Design the upper gear, the driver, of a 1:1 right-angle pair rated 2.1 N m at 5,820 rpm, anticlockwise from above. Datum: where the two axes cross, heights upwards.

- Mating gear: 16 teeth, module 1.5, 20° pressure angle, 30° left-hand spiral, 5 mm face. Its 12.5 mm shaft passes below yours.
- Your shaft: 9.98 across from 12 up, with a 3 × 3 × 8 key from 12.7 to 20.7 whose top is 6.2 from the axis.
- Above: a bearing at 21. Touch only its inner ring, up to 13.8 across. A fixed lip with a 19.5 opening spans 19.5 to 21.
- Below: a 12 mm washer, 3 thick, clamps the gear upwards; its lower face must be at 8.5.
- Housing bore: 26.

We have a five-axis mill but no bevel-gear machine or tooth grinder. 1,200 a year.

With no tooth grinder, the flanks must keep the form they are milled to. That settles 31CrMoV9, nitrided: it gets a hard skin without a quench. The blank is turned, the keyway broached and the teeth cut on the five-axis mill.

The mate fixes 16 teeth of module 1.5, with a right-hand spiral. In this direction of turning the spiral pushes the gear up against its bearing, away from the mesh. Full tooth tips would measure 25.7; I trim them to 25.4 for 0.3 of clearance in the bore.

The hub is 18 across, to turn inside the lip. A 12.5 mm boss, 0.5 high, meets only the inner ring. Underneath, a 12.4 mm recess with its floor at 11.5 takes the washer. At 2.1 N m the key flank carries 420 N over 5 × 1.2 mm, or 70 MPa.

The model, in build123d:

```python
"""Driving gear."""

from math import acos, asin, atan, copysign, cos, log, pi, radians, sin, sqrt, tan
from build123d import *

KEY_W = 3
KEY_HUB = 1.4
MODULE, TEETH, FACE, PRESSURE, SPIRAL, BACKLASH = 1.5, 16, 5, 20, 30, 0.09
CROWNING, TIP_RELIEF = 0.012, 0.015  # ease each flank at toe, heel and tip
ADDENDUM, DEDENDUM = 0.8 * MODULE, 1.1 * MODULE
GEAR_OD, GEAR_BORE, HUB_D, MOUNT, RECESS_D, RECESS = 25.4, 10, 18, 21, 12.4, 11.5
BOSS_D, BOSS_H = 12.5, 0.5  # the hub bears on the inner ring alone
PITCH_D = MODULE * TEETH
CONE = PITCH_D / sqrt(2)
TOE, TIP_SLOPE = (CONE - FACE) / sqrt(2), (CONE - ADDENDUM) / (CONE + ADDENDUM)
RIM = [(GEAR_OD, GEAR_OD / 2 * TIP_SLOPE), (GEAR_OD, PITCH_D - GEAR_OD / 2)]


def section(*corners):
    """Half section of a turned piece from (diameter, z) corners; a third number chamfers that corner."""
    with BuildSketch(Plane.XZ) as half:
        Polygon(*[(d / 2, z) for d, z, *_ in corners], align=None)
        for d, z, *size in corners:
            if size:
                chamfer(half.vertices().sort_by_distance((d / 2, z))[0], size[0])
    return half.sketch


def gear_blank(bore, back):
    """Corners of the driving gear's half section: recess, toe cone, tip cone, back cone, hub, boss."""
    tip, hub = 2 * TOE / (1 + TIP_SLOPE), MOUNT - BOSS_H
    return [(bore, RECESS), (RECESS_D, RECESS), (RECESS_D, 2 * TOE - RECESS_D / 2), (2 * tip, 2 * TOE - tip), *RIM,
            (HUB_D, PITCH_D - HUB_D / 2), (HUB_D, hub), (BOSS_D, hub), (BOSS_D, back), (bore, back)]


def tooth_gap(hand):
    """One gap: crowned spherical involute flanks and a round root, on a spiral of constant angle."""
    pitch = radians(45)
    base = asin(sin(pitch) * cos(atan(tan(radians(PRESSURE)) / cos(radians(SPIRAL)))))
    root = pitch - atan(DEDENDUM / CONE)

    def involute(cone):
        return acos(cos(cone) / cos(base)) / sin(base) - acos(tan(base) / tan(cone))

    def half_gap(cone):
        return (pi * MODULE + BACKLASH) / 2 / PITCH_D + involute(cone) - involute(pitch)

    def spot(z, cone, across):
        along, middle = z / cos(cone), CONE - FACE / 2
        ease = CROWNING * (2 * (along - middle) / FACE) ** 2 + TIP_RELIEF * (max(cone - pitch, 0) * CONE / ADDENDUM) ** 2
        turn = across + (across and copysign(ease / z / tan(cone), across)) + hand * tan(radians(SPIRAL)) / sin(pitch) * log(along / middle)
        return z * tan(cone) * cos(turn), z * tan(cone) * sin(turn)

    flank = [(radians(a), half_gap(radians(a))) for a in (41.5, 42.5, 44, 45.5, 47, 49, 51)]
    start, width = flank[0]
    side = [(start - (start - root) * cos(radians(a)), width * sin(radians(a))) for a in (30, 60)] + flank
    outline = [(cone, -across) for cone, across in side[::-1]] + [(root, 0)] + side
    with BuildPart() as gap:
        for z in (7.5, 8.5, 9.5, 11, 12.5, 14):
            with BuildSketch(Plane.XY.offset(z)):
                with BuildLine():
                    curve = Spline(*[spot(z, *place) for place in outline])
                    Line(curve @ 1, curve @ 0)
                make_face()
        loft()
    return gap.part


with BuildPart() as gear:
    revolve(section(*gear_blank(GEAR_BORE, MOUNT)), Axis.Z)
    with PolarLocations(0, TEETH):
        add(tooth_gap(1), mode=Mode.SUBTRACT)  # right-hand spiral
    Box(GEAR_BORE / 2 + KEY_HUB, KEY_W, MOUNT, align=(Align.MIN, Align.CENTER, Align.MIN), mode=Mode.SUBTRACT)

result = gear.part
```
